- Carries the right side of a robot's wrist in its fork, and houses the small shaft that crosses there to drive the tool.
- Datum: the wrist's seat face on the bend axis, heights outward.
- Wrist: Ø28 bore below the seat, Ø43 pocket above it to height 8, four M3 threads on Ø35.
- Fork: the inner face is at height 9. A 25 x 37 x 7 ball bearing sits from 9 to 16, its inner ring tight on this part.
- Cross shaft: up to 5,000 rpm, in two 6 x 15 x 5 bearings that begin at -3.5 and 13, with an 8 x 12 x 3 seal between them. A pulley starts at 18.
- Load: the forearm's roll drive twists the wrist with up to 39 N m, taken over the 61 mm between its two sides: about 640 N radially.
- Grease inside; 500 a year.

One sleeve has to be a journal outside and a bearing housing inside, both true to one axis. I turn it from C45 bar and grind the journal to 25.006 mm, so the bearing's inner ring sits tight.

The load is small: 640 N acts 3.5 mm from the journal's root, about 2.2 N m. Room sets the shape. Between the journal and the 15.01 mm bearing seat there are still 5 mm of steel.

A pilot of Ø28 centres it in the wrist. The Ø41.5 flange is 4 mm thick, so M3 cap heads end at height 7, below the wrist's side face. A Ø28 shoulder from 4 to 9 stops the large bearing. Inside, a 12 mm bore between the two seats grips the seal. The outer seat is 0.05 mm deeper than the bearing needs, so the shaft is not clamped.

The model, in FreeCAD:

```python
"""Trunnion."""

import math

import FreeCAD as App
import Part
from FreeCAD import Vector

LEAD_IN = 0.5
PLAY = 0.03
SLIP = 0.01  # the play of an outer ring in its H7 seat, and of a hub on a ground shaft
CLEAR = {3: 3.4, 4: 4.5, 5: 5.5, 6: 6.6}
MITRE_SEAL = (8, 12, 3)
FORK_HALF = 33
PULLEY_Y = 42
TRUNNION_SEAT, TRUNNION_PILOT, TRUNNION_D, TRUNNION_PCD = -24, 28, 41.5, 35
SHAFT_BEARING = (6, 15, 5)
WRIST_BEARING = (25, 37, 7)
MITRE_BACK = 20
SHIM_T = 0.5
JOURNAL_OVER, END_PLAY = {5: 0.004, 6: 0.004, 25: 0.006}, 0.05  # k5 seats of the inner rings; the outer rings slide
UP = Vector(0, 0, 1)


def sin(degrees):
    return math.sin(math.radians(degrees))


def cos(degrees):
    return math.cos(math.radians(degrees))


def corners(points):
    """The corners of a closed outline of (radius, height). A third number, which is negative, is a corner's chamfer."""
    out = []
    for before, here, after in zip(points[-1:] + points[:-1], points, points[1:] + points[:1]):
        p, size = Vector(here[0], 0, here[1]), here[2] if len(here) > 2 else 0
        if size:
            u = (Vector(before[0], 0, before[1]) - p).normalize()
            v = (Vector(after[0], 0, after[1]) - p).normalize()
            out += [p - u * size, p - v * size]
        else:
            out.append(p)
    return out


def bolt_circle(pcd, count, height=0):
    angles = [180 / count + 360 * k / count for k in range(count)]
    return [Vector(pcd / 2 * cos(a), pcd / 2 * sin(a), height) for a in angles]


def turn(profile):
    """Revolves a profile of (radius, height) about the z axis."""
    ring = corners(profile)
    face = Part.Face(Part.makePolygon(ring + ring[:1]))
    return face.revolve(Vector(0, 0, 0), UP, 360)


C = -LEAD_IN  # a chamfer in a profile


def shaft(d):
    """The radius of a pilot for a bore of d."""
    return (d - PLAY) / 2


SHAFT_BEARINGS = [MITRE_BACK + SHIM_T, PULLEY_Y - SHAFT_BEARING[2]]  # where the cross shaft's two bearings begin, from the middle of the wrist, which lies 24 below the seat face


def journal(bearing):
    return bearing[0] + JOURNAL_OVER[bearing[0]]


def bearing_bores(origin, top):
    """The inside of a sleeve with a 696 at each end and the seat of a sealing ring between them, from the top down."""
    r, seal, (inner, outer) = (SHAFT_BEARING[1] + SLIP) / 2, MITRE_SEAL[1] / 2, (z - origin for z in SHAFT_BEARINGS)
    return [(r, top, C), (r, outer - END_PLAY), (seal, outer - END_PLAY, -0.3), (seal, inner + SHAFT_BEARING[2]), (r, inner + SHAFT_BEARING[2]), (r, inner, C)]


TRUNNION_ENDS = (SHAFT_BEARINGS[0] + TRUNNION_SEAT, PULLEY_Y + TRUNNION_SEAT)
JOURNAL, JOURNAL_D = FORK_HALF + TRUNNION_SEAT, journal(WRIST_BEARING)


def trunnion_profile():
    """Carries the wrist's right side, and holds the cross shaft of J6."""
    r, (low, top) = JOURNAL_D / 2, TRUNNION_ENDS
    return [(shaft(TRUNNION_PILOT), low, C), (shaft(TRUNNION_PILOT), 0), (TRUNNION_D / 2, 0, C), (TRUNNION_D / 2, 4, C), (14, 4), (14, JOURNAL), (r, JOURNAL), (r, top, -1),
            *bearing_bores(-TRUNNION_SEAT, top)]


TRUNNION_HOLES = [Part.makeCylinder(CLEAR[3] / 2, 4, p, -UP) for p in bolt_circle(TRUNNION_PCD, 4, 4)]

result = turn(trunnion_profile()).cut(TRUNNION_HOLES)
Part.show(result)
```
